- The mouth of a watertight radio pot in a model yacht's deck; the lid is opened by hand for the battery, at every outing.
- Datum: the top face, on which the lid seats.
- Pot: printed nylon, bore 60.6 mm, outside 63 mm, with a 68 mm collar at its top; this piece is bonded into it.
- Lid: thread 55 × 1.5 mm, from 7.2 to 12 mm below the datum.
- Above its thread the lid has a 56.9 mm land, down to 4.2 mm.
- O-ring 54 × 1.5 mm, in a groove in that land with a 54.6 mm floor, from 1 to 3.1 mm below the datum.
- A battery 15 × 30 mm in section must pass.
- Spray, brief ducking, salt. 60 a year.

A printed surface is too rough for an O-ring and a fine thread, so the mouth is a separate turned ring. PVC is cheap as thick tube, cuts cleanly and does not corrode.

The seal sits in a smooth 57.2 mm bore. That leaves 1.3 mm over the groove's floor for a 1.5 mm cord, a squeeze of 13%: enough to seal, and light enough to turn by hand. The bore widens by 0.4 mm a side over its first millimetre, so the ring isn't cut on the way in. It is 4.5 mm deep and clears the lid's land.

Below it the thread runs to 12.5 mm under the top, so all 4.8 mm of the lid's thread engages. The outside is 60.3 mm, with 0.3 mm for adhesive, and a 66 mm rim, 2 mm high, rests on the pot. Thread and seat are cut in one chucking to stay in line.

CAD program (CadQuery, mm):

```python
"""Pot neck. Bonded into the pot; threaded for the lid, under a smooth bore for its O-ring. z = 0 is under the rim, on the pot's top; the top face, the brief's datum, is at z = 2."""

import cadquery as cq

PRINT_PLAY = 0.3  # across a printed socket or spigot that is bonded
POT_D = 63
POT_WALL = 1.2
NECK_D, NECK_RIM, NECK_H, NECK_DEPTH = POT_D - 2 * POT_WALL - PRINT_PLAY, 66, 2, 10.5
LID_THREAD = 55
SEAL_SEAT, SEAL_DEPTH, SEAL_LEAD_IN = 57.2, 4.5, (0.4, 1)  # the bore that it seals in, squeezed by 13 per cent

(flare, ramp), seat = SEAL_LEAD_IN, SEAL_SEAT / 2
result = (
    cq.Workplane("XZ")
    .polyline([
        (LID_THREAD / 2, -NECK_DEPTH), (NECK_D / 2, -NECK_DEPTH), (NECK_D / 2, 0), (NECK_RIM / 2, 0), (NECK_RIM / 2, NECK_H), (seat + flare, NECK_H),
        (seat, NECK_H - ramp), (seat, NECK_H - SEAL_DEPTH), (LID_THREAD / 2, NECK_H - SEAL_DEPTH),
    ])
    .close()
    .revolve(360, (0, 0, 0), (0, 1, 0))
)
```
